At the wrist of a robot arm, two plates swing about the end of the forearm, and they need a pivot pin. From the joint's mid-plane, two ball bearings with 20 mm bores sit in the forearm with their centres at ±15 mm. The plates, each 10 mm thick with a 20 mm bore, lie between ±25 and ±35, and spacers fill the gaps. Round caps cover both ends; each has three M4 screws on an 11 mm circle and must clamp the plates and inner rings tight. The pin goes through the bearings first, by hand, and the plates are then closed over it. The drive can load the joint with 570 N. Sixty joints a year are built, for indoor use near wet resin.

Strength isn't the limit: 285 N on each side, over 15 mm between plate and bearing, bends a 20 mm pin to only 5 MPa. The bearing bore sets the diameter, and the ends must hold good threads. C45 suits both, turned against the tailstock so that the whole length runs true.

The diameter is 19.98 mm, which slides through the bearings by hand with little play. Both ends are chamfered to lead it in.

The caps have to press on the plates, not on the pin. The stack is 70 mm long, so I make the pin 69.6 mm, 0.2 mm short at each end. Three M4 threads, 9 mm deep, are tapped in each end in a jig, with 2.5 mm of steel left outside them. Blackening guards against rust without building up the fit.

The model, in CadQuery:

```python
"""Wrist pin, along z. z = 0 is the outer face of one plate, and the joint's mid-plane is at z = 35."""

import math
import cadquery as cq

FORE_TUBE = 50
FORK_T = 10
FORK_Y = FORE_TUBE / 2 + FORK_T


def polar(length, angle):
    return length * math.cos(math.radians(angle)), length * math.sin(math.radians(angle))


def ring(d, count, start=0):
    return [polar(d / 2, start + 360 * k / count) for k in range(count)]


PITCH = {3: 0.5, 4: 0.7, 5: 0.8, 6: 1, 8: 1.25, 10: 1.5}
CAP_BOLTS = ring(11, 3, 90)


def drill(body, d, start, end, points):
    return (
        body.copyWorkplane(cq.Workplane("XY", origin=(0, 0, start)))
        .pushPoints(points)
        .circle(d / 2)
        .cutBlind(end - start)
    )


def tap(body, d, mouth, end, points):
    """A blind thread, with the core hole three pitches deeper."""
    pitch = PITCH[d]
    body = drill(body, d, mouth, end, points)
    return drill(body, round(d - pitch, 1), mouth, end + math.copysign(3 * pitch, end - mouth), points)


def turned(profile):
    """Revolves (diameter, z) points about z."""
    return (
        cq.Workplane("XZ")
        .polyline([(d / 2, z) for d, z in profile])
        .close()
        .revolve(360, (0, 0, 0), (0, 1, 0))
    )


length = 2 * FORK_Y

part = turned([(0, 0.2), (19, 0.2), (19.98, 0.7), (19.98, length - 0.7), (19, length - 0.2), (0, length - 0.2)])
part = tap(part, 4, 0.2, 9.2, CAP_BOLTS)
part = tap(part, 4, length - 0.2, length - 9.2, CAP_BOLTS)

result = part
```
